- The stop that locks a robot joint when the power fails.
- It slides in a Ø5 hole, 16 mm deep, in an aluminium face, which is the datum.
- A spring, Ø4.4, stands in a pocket under the hole. It lifts the pin with 0.17 N at the top of its travel.
- A solenoid's Ø2 plunger, 1.2 g, rests on the pin and pushes it down by 3 mm.
- A steel star turns above the face, at 3.2 to 4.7 mm. Its tips reach 44.2 mm from their axis, and the hole lies 47 mm from it; in the smaller joints, which use the same pin, these are 26.2 and 29.2 mm.
- Down, the pin lets the star pass. Up, it stops a tip, with about 60 N steadily and a blow at first.
- 24,000 a year.

A plain 5 mm pin would miss the star: its near side lies 44.5 mm from the axis, and the tips end at 44.2. So it gets a collar, 10 mm across and 2 mm thick, which reaches in to 42 mm.

Lowered, the collar lies 0.5 to 2.5 mm above the face, 0.7 mm under the star. Raised by 3 mm, it overlaps the star's edge by 1.2 mm. The shank is 15.5 mm long, so 12 mm of it stay guided when the pin is up and is struck.

The collar takes 8 mm of 5 mm wire, about 1.6 diameters, which one heading blow can upset. That suits 24,000 a year far better than turning from 10 mm bar. 16MnCr5 is case-hardened: hard where the star strikes and tough inside. The shank is then ground to 4.96 mm so that a weak spring can lift it. Pin and plunger weigh about 5 g, or 0.05 N.

CAD program (FreeCAD, mm):

```python
"""Brake pin. z = 0 is the underside of its collar, 0.5 mm above the aluminium face when the pin is down."""

import math

import FreeCAD as App
import Part
from FreeCAD import Vector

EDGE = 0.3
PIN_D, PIN_COLLAR_D, PIN_COLLAR_T = 5, 10, 2
PIN_TAIL = 15.5


def corners(outline):
    """The points of an outline; a third number at a point is its chamfer."""
    points = []
    for before, here, after in zip(outline[-1:] + outline[:-1], outline, outline[1:] + outline[:1]):
        if len(here) == 2:
            points.append(here)
            continue
        for other in (before, after):
            share = here[2] / math.dist(here[:2], other[:2])
            points.append((here[0] + (other[0] - here[0]) * share, here[1] + (other[1] - here[1]) * share))
    return points


def section(outline):
    """The face of a turned outline of (radius, z)."""
    points = [Vector(r, 0, z) for r, z in corners(outline)]
    return Part.Face(Part.makePolygon(points + points[:1]))


def brake_pin_outline():
    r, collar = PIN_D / 2 - 0.02, PIN_COLLAR_D / 2
    return [(0, -PIN_TAIL), (r, -PIN_TAIL, EDGE), (r, 0), (collar, 0, 0.2), (collar, PIN_COLLAR_T, 0.2), (0, PIN_COLLAR_T)]


def make_brake_pin():
    return section(brake_pin_outline()).revolve(Vector(0, 0, 0), Vector(0, 0, 1), 360)


result = make_brake_pin()
Part.show(result)
```
